Closing the back of a servo motor, this part holds the rear bearing, the power socket and the encoder. z = 0 is the stator's end face, z pointing away from it.

- Stator: octagon 122 mm across flats, centring rim 107.92 × 2. The winding reaches z = 11.
- Four M5 bolts on a 120 mm circle clamp the stator through this part.
- Bearing 17 × 40 × 12 from z = 25, with a wave washer 1.9 mm high behind it. The shaft grows with heat.
- The code disc's hub starts at z = 50, with its board on three M3 pillars on a 62 mm circle.
- Encoder cap: four M4 on 117 mm, two M3 on 104.
- Power socket: pad 65 mm from the axis at z = 25, flange 35 square, M3 on 27, rear body 24 mm. Its four leads are soldered after the winding is in.
- The socket's earth lead ends on an M4 screw inside this part. The winding's two thermostat leads pass through the end wall to the encoder's board, in a bush for a 6 mm hole.

Build 400 a year.

I cast it in A356 from sand, parted at the stator's face. The end face lies at z = 47, 3 mm short of the code disc's hub.

Inside, a 100 mm ring pocket runs up to a 9 mm end wall. That leaves 27 mm above the winding, where the leads lie in loops. They can be drawn out through the socket's 25 mm hole, soldered outside and laid back.

The bearing's bore is 40.02 mm, so the outer ring can slide as the shaft grows, and the wave washer keeps it loaded. A 30 mm hole lets the shaft through to the encoder.

The socket sits on a cast boss 37 mm wide, milled flat. The clamping bolts' heads drop into notches 9 mm deep at the corners, below the face that the cap seals on. The stator's rim centres in a 108 mm recess. Tapped holes for pillars, cap and earth screw are all drilled from the end face.

CAD program (CadQuery, mm):

```python
"""Rear shield."""

import math
import cadquery as cq

PITCH = {3: 0.5, 4: 0.7, 5: 0.8, 6: 1, 8: 1.25, 10: 1.5, 12: 1.5}  # ISO metric; M12 is a fine thread
CLEAR = {3: 3.4, 4: 4.5, 5: 5.5, 6: 6.6, 8: 9, 10: 11}
DRAFT = 1.1  # sand castings and the moulded cap
STOCK = 2  # on the machined faces of castings
LEAD_IN = 0.5
DRILL_POINT = math.tan(math.radians(20))  # 140 degrees
OCTAGON = 122
REAR_L = 47
TIE_R, TIE_ANGLE, TIE_NOTCH_D, TIE_NOTCH = 60, 22.5, 10, 9
M4_THREAD = 12
M3_THREAD = 7
REGISTER_D = 108
REGISTER = 2
POCKET_D = 100
REAR_WALL = 9
REAR_BEARING, REAR_BEARING_Z, REAR_HUB_D, REAR_HUB_Z, WAVE_H, REAR_HOLE = (17, 40, 12), 25, 54, 23, 1.9, 30  # 6203
POWER_Z, POWER_X, POWER_BOSS_W = 25, 65, 37
POWER_SOCKET = (35, 27, 28.6, 24)
EARTH_AT, LEAD_HOLE_AT, LEAD_HOLE_D = (28, 28), (-41, 0), 6
CAP_SCREW_R = 58.5
CAP_SCREW_ANGLE = -26
CAP_PIN_R = 52
PILLAR_R = 31
PILLAR_ANGLE = 60


def polar(r, angle):
    return r * math.cos(math.radians(angle)), r * math.sin(math.radians(angle))


def circle_of(d, count, start=0):
    return [polar(d / 2, start + 360 * k / count) for k in range(count)]


def square_of(pitch):
    return [(a * pitch / 2, b * pitch / 2) for a, b in ((1, 1), (-1, 1), (-1, -1), (1, -1))]


def turned(points):
    """A round piece about z, from the (diameter, z) corners of half its section."""
    return cq.Workplane("XZ").polyline([(d / 2, z) for d, z in points]).close().revolve(360, (0, 0, 0), (0, 1, 0))


def drilled_depth(d, depth):
    return depth + 3 * PITCH[d]


def tapped(d, depth):
    """A blind tapped hole below z = 0: thread at its major diameter, then the tap drill's run-on and point."""
    core, deep = round(d - PITCH[d] + 0.001, 1), drilled_depth(d, depth)
    tip = -deep - (core - 0.3) / 2 * DRILL_POINT
    return turned([(0, 0), (d, 0), (d, -depth), (core, -depth), (core, -deep), (0.3, tip), (0, tip)])


def tapped_holes(face, points, d, depth):
    """Tapped holes at points of a workplane, to be cut."""
    hole = tapped(d, depth).val()
    return face.pushPoints(points).eachpoint(lambda loc: hole.moved(loc), True)


def lean(height):
    return height * math.tan(math.radians(DRAFT))


TIES = circle_of(2 * TIE_R, 4, TIE_ANGLE)
CAP_SCREWS = circle_of(2 * CAP_SCREW_R, 4, CAP_SCREW_ANGLE)
CAP_PINS = circle_of(2 * CAP_PIN_R, 2, TIE_ANGLE + 90)
PILLARS = circle_of(2 * PILLAR_R, 3, PILLAR_ANGLE)
WAVE_Z = REAR_BEARING_Z + REAR_BEARING[2]


def octagon(flats, corner=2):
    corners = circle_of(flats / math.cos(math.radians(22.5)), 8, 22.5)
    return cq.Sketch().polygon(corners + corners[:1]).vertices().fillet(corner)


def winding_room(floor, top, hub_d, hub_top):
    """The cast ring pocket of a shield, round its bearing hub."""
    slope = 2 * math.tan(math.radians(2))
    room = turned([(0, top), (0, hub_top), (hub_d, hub_top), (hub_d + slope * abs(hub_top - floor), floor), (POCKET_D, floor), (POCKET_D + slope * abs(top - floor), top)])
    return room.edges(">Z").fillet(3)


def register(z, way):
    """The turned recess in which the stator's rim centres."""
    return turned([(POCKET_D - 4, z), (REGISTER_D + 2 * LEAD_IN, z), (REGISTER_D, z + way * LEAD_IN), (REGISTER_D, z + way * (REGISTER + 0.5)), (POCKET_D - 4, z + way * (REGISTER + 0.5))])


def rear_casting():
    """z = 0 lies on the stator, where the mould parts."""
    casting = cq.Workplane().placeSketch(octagon(OCTAGON + lean(REAR_L), 3)).extrude(REAR_L, taper=DRAFT)
    # boss of the power socket
    outline = cq.Sketch().rect(12, POWER_BOSS_W + 2 * lean(POWER_Z)).vertices().fillet(2)
    boss = (
        cq.Workplane(origin=(POWER_X + STOCK - 6, 0, 0))
        .placeSketch(outline)
        .extrude(POWER_Z + POWER_BOSS_W / 2, taper=DRAFT)
    )
    return casting.union(boss).cut(winding_room(REAR_L - REAR_WALL, -STOCK, REAR_HUB_D, REAR_HUB_Z))


REAR_BORE = [(REAR_BEARING[1] + 2 * LEAD_IN, REAR_HUB_Z), (REAR_BEARING[1] + 0.02, REAR_HUB_Z + LEAD_IN), (REAR_BEARING[1] + 0.02, WAVE_Z + WAVE_H), (REAR_HOLE, WAVE_Z + WAVE_H), (REAR_HOLE, REAR_L)]
power_face = cq.Workplane("YZ", origin=(POWER_X, 0, POWER_Z))
rear_face = cq.Workplane("XY", origin=(0, 0, REAR_L))

shield = (
    rear_casting()
    .cut(turned([(0, REAR_HUB_Z), *REAR_BORE, (0, REAR_L)]))
    .cut(register(0, 1))
    .cut(power_face.rect(2 * POWER_BOSS_W, 2 * REAR_L).extrude(2 * STOCK))
    .cut(power_face.circle(POWER_SOCKET[3] / 2 + 0.5).extrude(-(POWER_X - POCKET_D / 2 + 4)))
    .cut(tapped_holes(power_face, square_of(POWER_SOCKET[1]), 3, M3_THREAD))
)

shield = (
    shield.copyWorkplane(rear_face)
    # notches for the heads of the tie bolts
    .polarArray(TIE_R + 5, TIE_ANGLE, 360, 4)
    .slot2D(10 + TIE_NOTCH_D, TIE_NOTCH_D)
    .cutBlind(-TIE_NOTCH)
    .pushPoints(TIES)
    .hole(CLEAR[5])
    .cut(tapped_holes(rear_face, CAP_SCREWS, 4, M4_THREAD))
    .cut(tapped_holes(rear_face, CAP_PINS, 3, M3_THREAD))
)
for points, d in (([EARTH_AT], 4), ([LEAD_HOLE_AT], LEAD_HOLE_D), (PILLARS, 3)):
    shield = shield.cut(rear_face.pushPoints(points).circle(d / 2).extrude(-(REAR_WALL + 1)))

result = shield
```
